- The stiff core of a padded shelf that carries the electronics of an infant trainer. Ten a year.
- Frame: x from the machine's middle, y rearward from its axle.
- Post below: M4 threads at x = ±38, y = 340 and 360. Cables come up through a grommet for a 28 mm hole in 4 mm plate, at (0, 350).
- Electronics above: four M4 screws from above at x = ±84, y = 324 and 497, through 6 mm spacers.
- Two cable clips with M3 screws, at (14, 236) and (−130, 234).
- A cloth cover lies directly on top. The padded shelf spans x = ±145 and y = 220 to 530.
- Loads: 3 kg of electronics, half of it on the rear screws; a slap of 150 N on a button at (0, 362).
- The machine is lifted by one person, so mass counts.

The grommet asks for 4 mm, and 4 mm also gives an M4 thread more than five turns. The plate can therefore be tapped directly, with no nuts under the padding. It is laser-cut from 6061-T6 and then drilled.

The outline stays 6 mm inside the padded shelf, at 278 × 298 mm with rounded corners, so no metal edge reaches the cover's seams. The post's screws are countersunk, since the cloth lies on them.

The slap lands over the post, but it reaches the plate through the electronics' four screws: 117 N at the front pair and 33 N at the rear. At y = 430 three webs remain, 78 mm wide in all. Half of 3 kg and those 33 N make 48 N, 67 mm further back, and give about 3.2 N·m there. On 78 × 4 mm that is 15 MPa. Each front screw bears 66 N with its share of the weight, 22 mm out along the strip between two windows that starts at x = ±62. On 33 × 4 mm that is 16 MPa. 6061-T6 yields at some 240 MPa.

So I can afford six windows. They take out some 30,000 mm², a third of a kilogram, and leave metal round every screw and a frame at the edge.

The part in CadQuery (millimetres):

```python
"""Shelf plate."""

import cadquery as cq

HARNESS_GROMMET = (22, 28, 31)
POST_Y = 350
POST_W = 100
POST_WALL = 2
POST_BLOCK = (20, 35.6, 15)
POST_BLOCK_X, POST_BLOCK_PITCH = POST_W / 2 - POST_WALL - POST_BLOCK[0] / 2, 20
POST_SCREWS = [(x, POST_Y + y) for x in (-POST_BLOCK_X, POST_BLOCK_X) for y in (-POST_BLOCK_PITCH / 2, POST_BLOCK_PITCH / 2)]
SHELF_W = 290
SHELF_FRONT = 220
SHELF_BACK = 530
SHELF_CORNER = 18
SHELF_R = 6
SHELF_PLATE_T = 4
DECK_SCREWS = [(x, y) for x in (-84, 84) for y in (324, 497)]  # M4 threads for the electronics
LEAD_CLIPS = [(14, 236, -125), (-130, 234, 90)]
CLEAR = {2.5: 2.9, 3: 3.4, 4: 4.5, 5: 5.5}  # ISO 273 medium


def rectangle(x0, x1, y0, y1, r):
    """A piece of plate with rounded corners."""
    return (
        cq.Workplane("XY", origin=(x0, y0, 0))
        .box(x1 - x0, y1 - y0, SHELF_PLATE_T, centered=False)
        .edges("|Z")
        .fillet(r)
    )


SHELF_WINDOWS = [(x0, x1, y0, y1, 10) for x0, x1 in ((-120, -20), (20, 120)) for y0, y1 in ((243, 305), (430, 486))] + [(x0, x1, 338, 400, 10) for x0, x1 in ((-120, -62), (62, 120))]
SINK_D = 9
CLIP_SCREWS = [clip[:2] for clip in LEAD_CLIPS]

plate = rectangle(
    -SHELF_W / 2 + SHELF_R,
    SHELF_W / 2 - SHELF_R,
    SHELF_FRONT + SHELF_R,
    SHELF_BACK - SHELF_R,
    SHELF_CORNER - SHELF_R,
)
for window in SHELF_WINDOWS:
    plate = plate.cut(rectangle(*window))

result = (
    plate.faces(">Z")
    .workplane(origin=(0, 0, 0))
    .pushPoints([(0, POST_Y)])
    .hole(HARNESS_GROMMET[1])
    .pushPoints(DECK_SCREWS)
    .hole(4)
    .pushPoints(CLIP_SCREWS)
    .hole(3)
    .pushPoints(POST_SCREWS)
    .cskHole(CLEAR[4], SINK_D, 90)
)
```
